Each end of a rail-guided pallet shuttle needs an upright wall round its nose, to carry a 3 mm top plate whose underside is 162 mm above the rail and to shield the sensors inside from knocks. Measured from the shuttle's middle, the moving deck ends at x = 550 mm and is 930 mm wide, the end plate's outer face is at 650 mm, and corner plates below reach 30 mm above the rail. A 60 mm guide roller at x = 579, y = ±443 mm must reach past the wall at heights of 55.5 to 75.5 mm. The end plate is up to 726 mm wide and ends 82 mm above the rail; above it, up to 108 mm, sensors and switches need a clear view and access within 270 mm of the middle. We need 400 a year.

One strip of 3 mm S235 goes round the nose and both corners, so no upright seam is left to weld. The openings are laser cut in the flat, and the corners are then rolled to 35 mm outside radius. The strip starts at x = 553 mm, 3 mm clear of the deck, and runs from 35 to 162 mm high, where the top plate is welded on.

The front opening is 744 mm wide at the bottom and narrows to 598 mm at a height of 108 mm. It takes the end plate with room at its sides and leaves a 26 mm slot above it for the sensors and switches.

Each side window is 51 mm long and 27 mm high and opens toward the deck, so the hood can slide on past a roller that is already fitted. Each corner also has an 18 mm round-topped notch.

The part in FreeCAD (millimetres):

```python
"""Hood wall."""

import math
import FreeCAD as App
import Part
from FreeCAD import Vector

DECK_W = 930
NOSE_X = 650
HOOD_BACK = 553
HOOD_Z = 35
HOOD_TOP = 165
HOOD_T = 3
HOOD_R = 35
OPENING_W, OPENING_TOP_W, OPENING_TOP, OPENING_R = 744, 598, 108, 25
WINDOW_L, WINDOW_Z, WINDOW_H = 51, 54, 27
NOTCH_W, NOTCH_TOP, NOTCH_ANGLE = 18, 68, 23
X = Vector(1, 0, 0)
Z = Vector(0, 0, 1)
BOTH = (-1, 1)


def hood_block(inset, height):
    """The hood's plan, rounded at the two front corners, as a block."""
    x, y, r = NOSE_X - inset, DECK_W / 2 - inset, HOOD_R - inset
    block = Part.makeBox(x - HOOD_BACK, 2 * y, height, Vector(HOOD_BACK, -y, HOOD_Z))
    corners = [e for e in block.Edges
               if e.CenterOfMass.x > x - 1 and abs(e.CenterOfMass.y) > y - 1]
    return block.makeFillet(r, corners)


wall = hood_block(0, HOOD_TOP - HOOD_T - HOOD_Z)
wall = wall.cut(hood_block(HOOD_T, HOOD_TOP))

opening = Part.Face(Part.makePolygon([
    Vector(NOSE_X, OPENING_W / 2, HOOD_Z),
    Vector(NOSE_X, OPENING_TOP_W / 2, OPENING_TOP),
    Vector(NOSE_X, -OPENING_TOP_W / 2, OPENING_TOP),
    Vector(NOSE_X, -OPENING_W / 2, HOOD_Z),
    Vector(NOSE_X, OPENING_W / 2, HOOD_Z),
])).extrude(Vector(-HOOD_T, 0, 0))
corners = [e for e in opening.Edges
           if e.CenterOfMass.z > OPENING_TOP - 1 and abs(e.CenterOfMass.y) > 1]
wall = wall.cut(opening.makeFillet(OPENING_R, corners))

front = HOOD_BACK + WINDOW_L
window = Part.makeBox(WINDOW_L, 2 * DECK_W, WINDOW_H, Vector(HOOD_BACK, -DECK_W, WINDOW_Z))
corners = [e for e in window.Edges
           if e.CenterOfMass.x > front - 1 and abs(e.CenterOfMass.y) < 1]
wall = wall.cut(window.makeFillet(2, corners))

# a round-topped notch in each corner: cut in the flat, so its sides point to the corner's axis
spread = math.tan(NOTCH_W / 2 / (HOOD_R - HOOD_T / 2))
for s in BOTH:
    outward = App.Rotation(Z, s * NOTCH_ANGLE).multVec(X)
    across = Z.cross(outward)
    corner = Vector(NOSE_X - HOOD_R, s * (DECK_W / 2 - HOOD_R), NOTCH_TOP - NOTCH_W / 2)
    profiles = []
    for reach in (HOOD_R - 6, HOOD_R + 3):
        half = reach * spread
        middle = corner + outward * reach
        right, left = middle + across * half, middle - across * half
        down = Z * -HOOD_Z
        profiles.append(Part.Wire([
            Part.Arc(right, middle + Z * (NOTCH_W / 2), left).toShape(),
            Part.LineSegment(left, left + down).toShape(),
            Part.LineSegment(left + down, right + down).toShape(),
            Part.LineSegment(right + down, right).toShape(),
        ]))
    wall = wall.cut(Part.makeLoft(profiles, True, True))

result = wall
Part.show(result)
```
